The fixed base of a six-axis stone-carving arm. The origin is on axis 1, at the mounting face.

- Below: a steel plate with eight M24 threads, in pairs at 45°, 135°, 225° and 315°, 492 mm out and 52 mm to either side; 20 mm locating pins 492 mm out at 45° and 225°.
- Above: the reducer's 340 mm carrier at z 195, with twelve M16 threads on a 280 mm circle. A 100 mm cable tube passes through its middle.
- Axis 1's stop: two 30 × 196 mm rails at x 248.5 and 335.5 on z 180; buffers with M12 studs at x 292, y ±217, z 238. Each takes 130 kN.
- At z 90: two terminal boxes at x −560, y ±92, with 72 mm cable holes; a guard with eight M6 screws on an 874 mm circle.
- Four M12 × 1.5 hose unions at the rear.
- The reducer's oil drains through the deck at x −100, y 0, into a hose tail M10 × 1 from below. An 8 mm gauge pin zeroes axis 1; it enters from above at x 246, y −232, z 276.
- Loads: 45 kN m tipping; 12 kN m twist from the drive, and 130 × 0.292 = 38 kN m when the stop is struck.
- Slurry runs in. 300 a year.

So many seats at different heights call for a casting. Ductile iron is stiff and cheap and stands the stop's blow; a sand mould suits 300 a year.

The base is a shell, open below, so cables run under it and the core comes out easily. Its outer walls are 14 to 20 mm. A thicker cone leads the load from the 30 mm deck down to a ledge at z 90, which carries the guard; a shelf at the rear carries the boxes. Four pads, 38 mm thick, take the anchor bolts. Tipping pulls each with 2 × 45 / (8 × 0.495) = 23 kN, little for an M24. The carrier's screws go in from below and see 4 × 45 / (12 × 0.28) = 54 kN.

Cast abutments back the buffers, and a hollow rib ties them to the rails' pad, so that 130 kN doesn't bend them alone. The buffers' seats keep their 1° draft and need only a tapped hole. Four 16 mm drains empty the gutter inside the guard.

CAD program (build123d, mm):

```python
"""Base frame."""

import math
from functools import cache
from typing import NamedTuple
from build123d import *

STOCK = 4  # machining stock on castings
PITCH = {3: 0.5, 4: 0.7, 5: 0.8, 6: 1, 8: 1.25, 10: 1.5, 12: 1.75, 16: 2, 20: 2.5, 24: 3}  # ISO 261
CLEAR = {4: 4.5, 5: 5.5, 6: 6.6, 8: 9, 10: 11, 12: 13.5, 16: 17.5, 20: 22, 24: 26}  # ISO 273
HEAD = {3: (5.5, 2.5), 4: (7, 3), 5: (8.5, 4), 6: (10, 5), 8: (13, 6), 10: (16, 8), 12: (18, 10), 16: (24, 14), 20: (30, 17)}  # ISO 4762: head, key
WASHERS = {6: (6.4, 12, 1.6), 8: (8.4, 16, 1.6), 10: (10.5, 20, 2)}  # ISO 7089: bore, outside, thickness
POINT = math.tan(math.radians(31))  # a 118 degree drill point, per mm of radius


def up(z, x=0, y=0):
    return Plane((x, y, z), (1, 0, 0), (0, 0, 1))


def down(z, x=0, y=0):
    return Plane((x, y, z), (1, 0, 0), (0, 0, -1))


def flipped(plane):
    return Plane(plane.origin, plane.x_dir, -plane.z_dir)


def shifted(plane, x, y):
    return Plane(plane.from_local_coords((x, y)), plane.x_dir, plane.z_dir)


def polar(radius, angle):
    return radius * math.cos(math.radians(angle)), radius * math.sin(math.radians(angle))


def ring(count, circle):
    """Evenly spaced spots, half a step off the x axis."""
    return [polar(circle / 2, (k + 0.5) * 360 / count) for k in range(count)]


def corners(x, y):
    return [(x, y), (-x, y), (-x, -y), (x, -y)]


class Seat(NamedTuple):
    """A round machined face, recess or bore, from its floor up to depth. core: the hole that is there before; lead: the chamfer of a fit."""
    floor: Plane
    d: float
    depth: float = STOCK + 1
    core: float = 0
    lead: float = 0

    def solids(self):
        r, lead, inner = self.d / 2, self.lead, max(self.core / 2 - 3, 0)
        return [turned([(inner, 0), (r, 0), (r, self.depth - lead), *([(r + lead, self.depth)] if lead else []), (inner, self.depth)], self.floor)]


class Pocket(NamedTuple):
    """A milled keyway or window with round corners; without a radius, a pad that is faced all over."""
    floor: Plane
    length: float
    width: float
    depth: float = STOCK + 1
    radius: float = 0

    def solids(self):
        with BuildSketch(self.floor) as outline:
            if self.radius == self.width / 2:
                SlotOverall(self.length, self.width)
            elif self.radius:
                RectangleRounded(self.length, self.width, self.radius)
            else:
                Rectangle(self.length, self.width)
        return [Solid.extrude(outline.sketch.face(), self.floor.z_dir * self.depth)]


class Holes(NamedTuple):
    """Holes that are drilled, tapped, reamed or spot-faced to depth. sunk: diameter and depth of a counterbore; lead: of a countersink; fine: the pitch of a fine thread."""
    mouth: Plane
    spots: list
    d: float
    depth: float
    kind: str = "drill"
    sunk: tuple = ()
    lead: float = 0
    fine: float = 0

    def pitch(self):
        return self.fine or PITCH[self.d]

    def drill(self):
        """Diameter and depth of the drill that goes first."""
        if self.kind == "tap":
            return round(self.d - self.pitch(), 2), self.depth + 2 * self.pitch()
        return {"drill": (self.d, self.depth), "spot": (self.d, self.depth), "ream": (self.d - 0.3, self.depth)}[self.kind]

    def solids(self):
        (first, deep), r = self.drill(), self.d / 2
        mouth = [(self.sunk[0] / 2, 0), (self.sunk[0] / 2, -self.sunk[1]), (r, -self.sunk[1])] if self.sunk else [(r + self.lead, 0), *[(r, -self.lead)] * bool(self.lead)]
        below = [(first / 2, -self.depth), (first / 2, -deep)] if deep > self.depth else [(first / 2, -deep)] * (first < self.d)
        hole = turned([(0, 0), *mouth, (r, -self.depth), *below, (0, -deep - POINT * first / 2 * (self.kind != "spot"))])
        return [hole.moved(shifted(self.mouth, *spot).location) for spot in self.spots]

    def threads(self):
        ends = lambda spot, z: list(self.mouth.from_local_coords((*spot, z)))
        return [{"male": False, "d": self.d, "pitch": self.pitch(), "from": ends(s, 0), "to": ends(s, -self.depth)} for s in self.spots]


class Bolting(NamedTuple):
    """Socket screws across a parting face whose z points to the heads. grip: from there to the heads or their washers; sunk: depth of their counterbores."""
    face: Plane
    spots: list
    m: int
    length: float
    grip: float
    sunk: float = 0
    washers: bool = False

    def under_head(self):
        return self.grip + (WASHERS[self.m][2] if self.washers else 0)

    def clear(self):
        wide = WASHERS[self.m][1] + 1 if self.washers else HEAD[self.m][0] + 1.5
        return Holes(self.face.offset(self.grip + self.sunk), self.spots, CLEAR[self.m], self.grip + self.sunk + 0.5, "drill", (wide, self.sunk) if self.sunk else ())

    def tapped(self, through=0):
        return Holes(self.face, self.spots, self.m, (through or math.ceil(self.length - self.under_head())) + 2 * PITCH[self.m], "tap")


class Reducer(NamedTuple):
    """A cycloidal unit, measured from its carrier's face inward. flange: diameter, from, to; screws: count, circle, thread."""
    ratio: float
    length: float
    body: float
    flange: tuple
    carrier: float
    shaft: float
    case_screws: tuple
    carrier_screws: tuple

    def case_bolting(self, at, length, from_rear=False):
        (count, circle, m), (_, front, rear) = self.case_screws, self.flange
        return Bolting(flipped(at.offset(-front)) if from_rear else at.offset(-rear), ring(count, circle), m, length, rear - front)

    def carrier_bolting(self, at, length, grip, sunk=0, washers=False):
        count, circle, m = self.carrier_screws
        return Bolting(at, ring(count, circle), m, length, grip, sunk, washers)


R1 = Reducer(49, 150, 460, (530, 105, 130), 340, 130, (16, 497, 12), (12, 280, 16))
PILOT = 5
ZERO_D = 8
BASE_R, BASE_WALL, LEDGE, BASE_DECK, DECK_T = 450, 18, 90, 195, 30
BASE_FOOT, ANCHOR_OUT, ANCHOR_SIDE = (485, 110, 170, 38), 492, 52  # middle, length, width, height
FOOT_PLANES = [Plane((0, 0, 0), (*polar(1, 45 + 90 * k), 0), (0, 0, 1)) for k in range(4)]
ANCHORS = [tuple(p.from_local_coords((ANCHOR_OUT, side * ANCHOR_SIDE)))[:2] for p in FOOT_PLANES for side in (-1, 1)]
BASE_TOOLING = [Holes(up(BASE_DECK + PILOT + STOCK), ring(4, 364), 8, DECK_T + 20), Holes(up(BASE_FOOT[3] + STOCK), ring(4, 2 * ANCHOR_OUT + 56), 8, BASE_FOOT[3] + 3 * STOCK)]  # bolt it to the machine's table
BASE_DOWELS = [polar(ANCHOR_OUT, a) for a in (45, 225)]
SHROUD_T = 3
SHROUD_SCREWS = Bolting(up(LEDGE), ring(8, 874), 6, 16, SHROUD_T, washers=True)
SHELF_X, SHELF_L, SHELF_W, SHELF_DRAFT = -530, 260, 390, 2
BOX_FLOOR = 8
BOX_HOLE = 72
BOXES = [(-560, 92), (-560, -92)]
BOX_SCREWS = Bolting(up(0), corners(46, 26), 6, 20, BOX_FLOOR)
EARTH_SCREW = Bolting(up(0), [(20, 50)], 6, 20, BOX_FLOOR + 1)
UNION_Z, UNION_PITCH = 44, 96  # in a row on the shelf's open rear wall: the spindle's release air and purge air, the drain of axis 1, and cutting water
UNION_WALL = Plane((SHELF_X - SHELF_L / 2 - (LEDGE + STOCK - UNION_Z) * math.tan(math.radians(SHELF_DRAFT)), 0, UNION_Z), (0, 1, 0), (-polar(1, SHELF_DRAFT)[0], 0, polar(1, SHELF_DRAFT)[1]))
UNIONS = {kind: (UNION_PITCH * (k - 1.5), 0) for k, kind in enumerate(("Air", "Purge", "Oil", "Water"))}
UNION_D = 12
OIL_DRAIN = down(BASE_DECK - DECK_T, -100)
GUTTER_DRAINS = Holes(up(LEDGE - 2), [polar(374, 90 * k) for k in range(4)], 16, BASE_WALL)
R1_AT = down(BASE_DECK)
R1_CARRIER = R1.carrier_bolting(R1_AT, 55, DECK_T)
TUBE_D = 100
TUBE_SCREWS = Bolting(down(BASE_DECK - DECK_T), ring(4, 124), 6, 16, 6)
STOP_AT = up(180, 292)
STOP_TRAVEL = 71
STOP_PAD = (120, 340)
STOP_SLIDER = (72, 90, 97)
STOP_NECK = 56
STOP_PLAY = 0.5
STOP_RAIL = (30, 196, 86)
STOP_LIP = (STOP_SLIDER[0] - STOP_NECK) / 2
RAILS_AT = [Plane(STOP_AT.from_local_coords((side * (STOP_NECK / 2 + STOP_PLAY + STOP_RAIL[0] / 2), 0)), (side, 0, 0), (0, 0, 1)) for side in (1, -1)]
RAIL_SCREWS = Bolting(Plane.XY, [(STOP_LIP / 2, y) for y in (-84, -56, 56, 84)], 12, 110, STOP_RAIL[2])
RAIL_DOWELS = Holes(Plane.XY, [(STOP_LIP / 2, y) for y in (-30, 30)], 10, 12, "ream")
SLIDE_BUFFER, BUFFER_STUD, BUFFER_UP, A1_DRAFT = (80, 100), (12, 16), 58, 1  # diameter and length of a buffer, and of its stud
A1_SEAT_Y = STOP_TRAVEL + STOP_SLIDER[1] / 2 + polar(SLIDE_BUFFER[1], A1_DRAFT)[0] + polar(SLIDE_BUFFER[0] / 2, A1_DRAFT)[1]
A1_SEATS = [Plane(STOP_AT.from_local_coords((0, side * A1_SEAT_Y, BUFFER_UP)), (1, 0, 0), (0, -side * polar(1, A1_DRAFT)[0], polar(1, A1_DRAFT)[1])) for side in (-1, 1)]
A1_ABUTMENT, A1_ABUTMENT_TOP = [(-56, 0), (33, 0), (33, 5), (-31, 77), (-52, 77), (-60, 69), (-60, 4)], 276  # outward from the buffer's middle, and behind its seat
A1_TIE, A1_TIE_W, A1_ZERO = up(172, 279), 84, (246, -232)  # a hollow rib ties both abutments to the rails' pad


def turned(points, at=Plane.XY, radius=0, only=None):
    """A solid of revolution about the z of a plane, from its (r, z) outline, with its corners rounded: all, or only these."""
    with BuildPart() as piece:
        with BuildSketch(Plane(at.origin, seam := at.x_dir * -0.6 + at.y_dir * 0.8, seam.cross(at.z_dir))):
            Polygon(*points, align=None)
            if radius:
                fillet([v for v in vertices() if v.X > 1 and (only is None or any(math.dist((v.X, v.Y), p) < 0.01 for p in only))], radius)
        revolve(axis=Axis(at.origin, at.z_dir))
    return piece.part.solid()


def boss(at, d, height, draft=1.5):
    """A drafted boss whose top, d across, lies on the plane."""
    return turned([(0, 0), (d / 2, 0), (d / 2 + height * math.tan(math.radians(draft)), -height), (0, -height)], at)


def pad(at, length, width, height, radius=10, draft=2):
    """A drafted pad whose top lies on the plane."""
    with BuildPart() as piece:
        for depth in (0, height):
            more = depth * math.tan(math.radians(draft))
            with BuildSketch(at.offset(-depth)):
                RectangleRounded(length + 2 * more, width + 2 * more, radius + more)
        loft(ruled=True)
    return piece.part.solid()


def hollowed(outside, cores):
    with BuildPart() as casting:
        add(outside)
        add(cores, mode=Mode.SUBTRACT)
    return casting.part


def machined(blank, *features):
    """The blank less its machined features."""
    with BuildPart() as piece:
        add(blank)
        for kinds in (Seat, Pocket, Holes):
            if cuts := [solid for feature in features if isinstance(feature, kinds) for solid in feature.solids()]:
                add(cuts, mode=Mode.SUBTRACT)
    return piece.part


def zero_hole(at, depth, spot=(0, 0)):
    return Holes(at, [spot], ZERO_D, depth, "ream")


def plug_port(at, depth):
    """The thread for a plug, valve or gauge, M10 x 1."""
    return Holes(at, [(0, 0)], 10, depth, "tap", fine=1)


def base_cores():
    """The hollow under the base and under its stop, the tunnel to its terminal boxes, and the holes in its roof."""
    inside, roof = BASE_R - BASE_WALL, LEDGE - BASE_WALL + 2
    with BuildPart() as room:
        add(turned([(0, -30), (inside - 1, -30), (inside + 1, STOCK), (inside - 1, roof), (338, roof), (192, BASE_DECK - DECK_T - STOCK), (0, BASE_DECK - DECK_T - STOCK)], radius=12))
        add(pad(up(roof, SHELF_X + 15), SHELF_L, SHELF_W - 30, roof - STOCK))
        add(pad(STOP_AT.offset(-DECK_T), STOP_PAD[0] - 52, STOP_PAD[1] - 52, LEDGE, 20))
        add(pad(A1_TIE.offset(-BASE_WALL - 2), A1_TIE_W - 2 * BASE_WALL - 4, 2 * (A1_SEAT_Y - 12), LEDGE, 15))
        add([boss(up(BASE_DECK + 40), TUBE_D - 2 * STOCK - 4, 90, 1), *[boss(up(LEDGE + 30, *spot), BOX_HOLE - 2, 50, 1) for spot in BOXES]])
    return room.part


def base_abutment(side):
    lean = (A1_ABUTMENT_TOP + STOCK - STOP_AT.origin.Z - BUFFER_UP) * math.tan(math.radians(A1_DRAFT))
    with BuildPart() as abutment:
        with BuildSketch(up(A1_ABUTMENT_TOP + STOCK, STOP_AT.origin.X)):
            Polygon(*[(out, side * (A1_SEAT_Y + lean + back)) for out, back in A1_ABUTMENT[::side]], align=None)
        extrude(amount=LEDGE - 6 - STOCK - A1_ABUTMENT_TOP, taper=-A1_DRAFT)
    return abutment.part


def base_body():
    middle, length, width, height = BASE_FOOT
    with BuildPart() as base:
        add(turned([(0, STOCK), (BASE_R + 3, STOCK), (BASE_R, LEDGE), (392, LEDGE), (388, LEDGE - 2), (346, LEDGE - 2), (200, BASE_DECK + PILOT + STOCK), (0, BASE_DECK + PILOT + STOCK)]))
        add(pad(up(LEDGE + STOCK, SHELF_X), SHELF_L, SHELF_W, LEDGE, 24, SHELF_DRAFT))
        add(pad(STOP_AT.offset(STOCK), *STOP_PAD, STOP_AT.origin.Z - LEDGE + 2 * STOCK, 30))
        add([pad(A1_TIE, A1_TIE_W, 2 * (A1_SEAT_Y + 8), A1_TIE.origin.Z - LEDGE + 5), base_abutment(-1), base_abutment(1)])
        add([pad(shifted(p, middle, 0).offset(height + STOCK), length, width, height, 30) for p in FOOT_PLANES])
        add([pad(flipped(shifted(p, middle, 0)).offset(STOCK), length - 4, width - 4, 2 * STOCK + 1, 28) for p in FOOT_PLANES])
    return base.part


@cache
def base_casting():
    return hollowed(base_body(), base_cores())


BASE_CUTS = [
    *[Pocket(flipped(shifted(p, BASE_FOOT[0], 0)), BASE_FOOT[1] + 10, BASE_FOOT[2] + 10) for p in FOOT_PLANES],
    Seat(down(BASE_DECK - DECK_T), 316, core=TUBE_D - 2 * STOCK), R1_CARRIER.clear(), TUBE_SCREWS.tapped(),
    Holes(down(0), [(x, -y) for x, y in BASE_DOWELS], 20, BASE_FOOT[3] + STOCK + 1, "ream"),
    Seat(up(BASE_DECK + PILOT), 440, core=TUBE_D - 2 * STOCK), Seat(up(BASE_DECK), R1.carrier, PILOT, TUBE_D - 2 * STOCK, 1),
    Seat(up(BASE_DECK - DECK_T - 1), TUBE_D, DECK_T + 1, TUBE_D - 2 * STOCK - 2, 1),
    Pocket(STOP_AT, STOP_PAD[0] + 2, STOP_PAD[1] + 4), *[cut for at in RAILS_AT for cut in (RAIL_SCREWS._replace(face=at).tapped(), RAIL_DOWELS._replace(mouth=at))],
    *[Holes(seat, [(0, 0)], BUFFER_STUD[0], BUFFER_STUD[1] + 4, "tap") for seat in A1_SEATS], zero_hole(up(A1_ABUTMENT_TOP), 16, A1_ZERO), plug_port(OIL_DRAIN, DECK_T + 4),
    Pocket(up(LEDGE, SHELF_X), SHELF_L + 6, SHELF_W + 6), *[Pocket(up(A1_ABUTMENT_TOP, A1_TIE.origin.X, side * (A1_SEAT_Y + 40)), 104, 90) for side in (-1, 1)],
    Holes(up(BASE_FOOT[3] + STOCK + 1), ANCHORS, 48, STOCK + 1, "spot"), Holes(up(BASE_FOOT[3]), ANCHORS, CLEAR[24], BASE_FOOT[3] + STOCK + 1),
    SHROUD_SCREWS.tapped(), *[s._replace(face=up(LEDGE, *spot)).tapped(BASE_WALL) for s in (BOX_SCREWS, EARTH_SCREW) for spot in BOXES],
    Holes(UNION_WALL, list(UNIONS.values()), UNION_D, BASE_WALL + 4, "tap", fine=1.5), GUTTER_DRAINS]

result = machined(base_casting(), *BASE_TOOLING, *BASE_CUTS)
```
